An encoder's glass code disc, 20 mm across with a 9 mm bore and 0.6 mm thick, needs a carrier on the end of a motor shaft that turns at up to 3,000 rpm. Measured rearward from the inner ring of the last bearing, against which the carrier stops, the 6 mm shaft ends at 8.8 mm and has a flat 2.5 mm from its axis, from 0.9 to 6.9 mm. The bearing's inner ring is 8.3 mm across and its standing outer ring starts at 8.6 mm; the read head's face is at 9.2 mm, covers radii 6.2 to 9.9 mm and wants the disc's rear face 0.8 mm away, between 0.5 and 1. The disc's track is centred under a microscope before its glue sets. Yearly number: 6,000.

What counts is that the disc runs flat and at the right height. The hub is turned from 6061-T6 bar, with bore, disc seat and pilot cut in one chucking, so the seat is square to the bore.

The disc's rear face belongs at 9.2 − 0.8 = 8.4 mm, so its seat is at 7.8 mm. The seat is a 17 mm flange, which backs the glass out to radius 8.5, behind the track. The 8.96 mm pilot leaves 0.04 mm of play for centring, and stays inside the head's radius.

At the front, a nose 8 mm across and 1.4 mm long touches only the bearing's inner ring. Behind it the body grows to 13 mm. There an M3 set screw at 3.9 mm meets the middle of the shaft's flat, with 4 mm from flat to outside. The bore is 6.02 mm, with a lead-in at the nose.

CAD program (CadQuery, mm):

```python
"""Code hub."""

import cadquery as cq

LEAD = 0.3  # lead-in chamfer of seats and spigots
SLIP = 0.04  # play of a spigot in its bore
CODE_SEAT_D = 6
CODE_NOSE_D, CODE_HUB_D, CODE_FLANGE_D, CODE_PILOT_D = 8, 13, 17, 9
CODE_NOSE_L, CODE_FLANGE_Z, CODE_DISC_Z, CODE_HUB_L, CODE_SCREW_Z = 1.4, 6.4, 7.8, 8.8, 3.9


def code_hub_profile():
    """Corners (r, z) from the nose, which clears the bearing's outer ring, to the disc's pilot."""
    nose, body, flange, pilot = CODE_NOSE_D / 2, CODE_HUB_D / 2, CODE_FLANGE_D / 2, (CODE_PILOT_D - SLIP) / 2
    return [
        (nose, 0), (nose, CODE_NOSE_L), (body, CODE_NOSE_L), (body, CODE_FLANGE_Z), (flange, CODE_FLANGE_Z), (flange, CODE_DISC_Z),
        (pilot, CODE_DISC_Z), (pilot, CODE_HUB_L - LEAD), (pilot - LEAD, CODE_HUB_L),
    ]


CODE_HUB_BORE = CODE_SEAT_D + 0.02

bore = CODE_HUB_BORE / 2
hub = (
    cq.Workplane("XZ")
    .polyline([(bore, LEAD), (bore + LEAD, 0), *code_hub_profile(), (bore, CODE_HUB_L)])
    .close()
    .revolve(360, (0, 0), (0, 1))
)
screw_hole = cq.Workplane("YZ", origin=(0, 0, CODE_SCREW_Z)).circle(3 / 2).extrude(CODE_HUB_D)

result = hub.cut(screw_hole)
```
